An exhaust condenser stands on a bioreactor's lid and comes off for washing. Its neck ends in a round collar that must be clamped into a foot in the lid, turned any way. Heights are from the foot's floor, on which the collar lies.

- Neck: 10 mm tube, straight up to 21 mm, then bent. The part goes on before the collar is welded and stays on the neck.
- Collar: 12.8 mm across, 2.5 mm thick; its lower edge bears at 12.4 mm.
- Foot: stainless, tapped M14 x 1 from 1.7 mm up to its top at 7 mm.
- Worst load: a hose pushed on the condenser, 25 N sideways at 139 mm.
- Undone often, with a spanner; steam at 121 °C.
- 300 a year.

The foot has a female thread and the neck passes through its middle, so the clamp is a hollow screw. It is turned from 14 mm bar of 316, with a 13 mm hexagon milled on; the hexagon's corners keep the bar's diameter.

The 10.3 mm bore slides on the 10 mm neck but can't pass the 12.8 mm collar, so the nut can't get lost. The threaded shank is 5 mm long. On the 2.5 mm collar this leaves the hexagon 0.5 mm above the foot, so the nut presses on the collar and not on the foot. It needs 4.5 mm of lift to come free. Its top then stands at 18 mm, short of the neck's bend.

The hose's push tips the collar with 25 x 139 = 3,475 N mm. Over its 6.2 mm radius that asks for 560 N of clamp, or about 0.2 x 0.014 x 560 = 1.6 N m. The shank's 45 mm² then bear 12 MPa.

Stainless threads gall on each other, so the nut is silvered.

The part in OpenSCAD (millimetres):

```openscad
// Condenser nut. A hollow screw, captive on the neck, that clamps the collar down; five turns free the condenser.
// Here z = 0 is the lid's top face, 2.5 mm below the foot's floor.

$fn = 96;

NECK_D = 10;
UNION_HEX = 13;
UNION_HEX_Z = 10;
UNION_TOP = 16;
UNION_THREAD = [14, 1];  // diameter, pitch
UNION_Z = 5;

eps = 0.01;

// A round step from z0 up to z1, its low edge chamfered.
module barrel(d, z0, z1, low = 0) {
    rotate_extrude()
        polygon([
            [0, z0],
            [d / 2 - low, z0],
            [d / 2, z0 + low],
            [d / 2, z1],
            [0, z1]
        ]);
}

// Everything outside a hexagon of the given width across flats, out to diameter d.
module hex_surround(flats, d) {
    difference() {
        circle(d = d);
        circle(d = flats / cos(30), $fn = 6);
    }
}

module nut() {
    difference() {
        barrel(UNION_THREAD[0], UNION_Z, UNION_TOP, low = 0.7);

        // Flats of the hex head
        translate([0, 0, UNION_HEX_Z])
            linear_extrude(UNION_TOP - UNION_HEX_Z + eps)
                hex_surround(UNION_HEX, UNION_THREAD[0] + 4);

        // Clearance bore for the neck
        translate([0, 0, UNION_Z - eps])
            cylinder(r = NECK_D / 2 + 0.15, h = UNION_TOP - UNION_Z + 2 * eps);
    }
}

nut();
```
